In a robot finger, an air cylinder pulls a thin steel rope, and this part links the two. It rides on a miniature guide block 17 mm wide whose top centre is the datum; the block has M2 threads at ±6 mm across and ±4 mm along, 2.5 mm deep.

The cylinder's 4 mm rod, threaded M4, comes from behind at 24 mm height. The rope leaves forward at 14.5 mm. Its end sits in a soft copper sleeve 10 mm long and 1 mm thick, which must be gripped wherever the rope's length puts it. The pull is 33 N over a 5 mm stroke, several times a second. Rod and guide won't be perfectly in line and mustn't bind. The next finger's slider runs 23.5 mm to the side. Fifty a year.

Rod and rope act at different heights, so the part is an L: a flat block for the rope and an upright lug for the rod. I mill it from 6061, 17 mm wide like the guide block and 20 mm long.

The flat top is at 14 mm, so a 1 mm sleeve lying on it has its middle at the rope's 14.5 mm. Two M3 threads, one on each side of the sleeve, take a clamping plate. The rope can be gripped at any length before they are tightened.

The lug is 3 mm thick and 29 mm high. Its hole is 4.8 mm for the 4 mm rod, and a nut on each side holds the rod wherever it falls, so it doesn't fight the guide. At the lug's foot the stress is 33 x 10 / 25.5 = 13 MPa.

Two M2 screws behind the clamp hold it down. The tipping moment of 33 x 9.5 N mm puts about 26 N on each.

The model, in build123d:

```python
"""Slider. The rope is clamped on its flat top. Two nuts hold the piston rod wherever it falls in the lug's wide hole, so rod and guide don't bind."""

from build123d import *

PITCH = {2: 0.4, 3: 0.5, 4: 0.7, 5: 0.8, 6: 1, 10: 1.5}  # ISO metric coarse
CLEAR = {2: 2.4, 3: 3.4, 4: 4.5, 5: 5.5, 10: 11}
Y = Vector(0, 1, 0)
Z = Vector(0, 0, 1)
CRADLE_H = 20
CYL_H = 24
CYL_Z = CRADLE_H + CYL_H / 2
GUIDE_H = 8
SLIDER_L = 20
SLIDER_W = 17
SLIDER_H = 29
SLIDER_BOLTS, LUG_WALL, LUG_HOLE = [(-6, -4), (6, -4)], 3, 4.8
WIRE_CLAMP_Y = 5
WIRE_CLAMP_X = 3.5
WIRE_CLAMP_TAP = 8
WIRE_SLEEVE = (1.6, 10, 1)  # soft copper, squeezed flat round the rope's end
HORN_Z = 15.5
PIVOT_Z = 19
WIRE_ARM = 12
WIRE_Z = HORN_Z + PIVOT_Z - WIRE_ARM


def mouths(points, along):
    return Locations(*[Plane(origin=p, z_dir=along) for p in points])


def hole(points, along, d, depth):
    """Plain holes from these points."""
    with mouths(points, along):
        Cylinder(d / 2, depth, align=(Align.CENTER, Align.CENTER, Align.MIN), mode=Mode.SUBTRACT)


def tap(points, along, d, depth):
    """Blind threads, with the tap drill three pitches deeper."""
    core, drilled = d - PITCH[d], depth + 3 * PITCH[d]
    hole(points, along, d, depth)
    hole(points, along, core, drilled)
    with mouths([Vector(p) + along * drilled for p in points], along):
        Cone(core / 2, 0, 0.3 * core, align=(Align.CENTER, Align.CENTER, Align.MIN), mode=Mode.SUBTRACT)


def slab(xs, ys, zs, mode=Mode.ADD):
    """A block between two values on each axis."""
    with Locations((sum(xs) / 2, sum(ys) / 2, sum(zs) / 2)):
        Box(*(abs(b - a) for a, b in (xs, ys, zs)), mode=mode)


def both(half):
    return -half, half


def level(points, z):
    return [(x, y, z) for x, y in points]


WIRE_CLAMP_BOLTS = [(x, WIRE_CLAMP_Y) for x in both(WIRE_CLAMP_X)]
SLIDER_ROD_Z, ANVIL_Z, LUG_Y = CYL_Z - GUIDE_H, WIRE_Z - GUIDE_H - WIRE_SLEEVE[2] / 2, LUG_WALL - SLIDER_L / 2

with BuildPart() as slider:
    slab(both(SLIDER_W / 2), both(SLIDER_L / 2), (0, ANVIL_Z))
    slab(both(SLIDER_W / 2), (-SLIDER_L / 2, LUG_Y), (0, SLIDER_H))
    hole(level(SLIDER_BOLTS, 0), Z, CLEAR[2], ANVIL_Z)
    hole([(0, -SLIDER_L / 2, SLIDER_ROD_Z)], Y, LUG_HOLE, LUG_WALL)
    tap(level(WIRE_CLAMP_BOLTS, ANVIL_Z), -Z, 3, WIRE_CLAMP_TAP)

result = slider.part
```
